Should the end switches of a sliding chassis fail, something solid has to end its travel after 138 mm. That is your part: one on each side of the robot, 60 a year.

It is fixed to the inner face of an outer plate, 7.9 mm thick, and reaches across to an inner plate that slides past. Measured from that inner face, the inner plate begins at 28.5 mm and ends at 38 mm; do not come out beyond it. It has a slot 16 mm high, whose length we will cut to suit your block. Rail carriages reach up to 13 mm below the slot's centre line, and the outer plate ends 11 mm above it.

The actuator can push with 1200 N. Assume that one block takes it all.

A plain bar does this. The block is 37 long, so it fills 8.5 mm of the inner plate's thickness and stays 1 mm short of its far face. At 12.7 high it runs in the 16 mm slot with 1.6 mm above and below. Along the travel it is 25.4 wide, and the slot is cut to 138 + 25.4 = 163.4.

The push acts 32.7 mm from the mounting face: 1200 × 32.7 = 39 N m. Across the deep side, less its two threads, that is about 32 MPa, little for 6061-T6. The screws matter more. Two M5, 14 apart along the travel, hold the block through the outer plate; the harder-pulled one sees about 1.8 kN, or 130 MPa.

Both outside sizes are stock bar, so the work is one saw cut, two drilled and tapped holes, and anodising.

The model, in CadQuery:

```python
"""Stop block."""

import math
import cadquery as cq

PITCH = {3: 0.5, 4: 0.7, 5: 0.8, 6: 1, 8: 1.25, 10: 1.5}
STOP_BLOCK = (37, 25.4, 12.7)
STOP_SCREWS = 14
SIDES = (1, -1)


def tan(a):
    return math.tan(math.radians(a))


def blind_thread(d, depth):
    """The room of a tapped hole under z = 0, with its deeper core hole and the drill's point."""
    core, deep = (d - PITCH[d]) / 2, depth + 3 * PITCH[d]
    return (
        cq.Workplane("XZ")
        .polyline([(0, 0), (d / 2, 0), (d / 2, -depth), (core, -depth), (core, -deep), (0, -deep - core / tan(59))])
        .close()
        .revolve(360, (0, 0), (0, 1))
    )


def make_stop_block():
    """It stands on a side plate of the rear half and runs in the slot of an inner plate."""
    block = cq.Workplane("XY").box(*STOP_BLOCK).translate((-STOP_BLOCK[0] / 2, 0, 0))
    screw = blind_thread(5, 14).rotate((0, 0, 0), (0, 1, 0), 90)
    for s in SIDES:
        block = block.cut(screw.translate((0, s * STOP_SCREWS / 2, 0)))
    return block


result = make_stop_block()
```
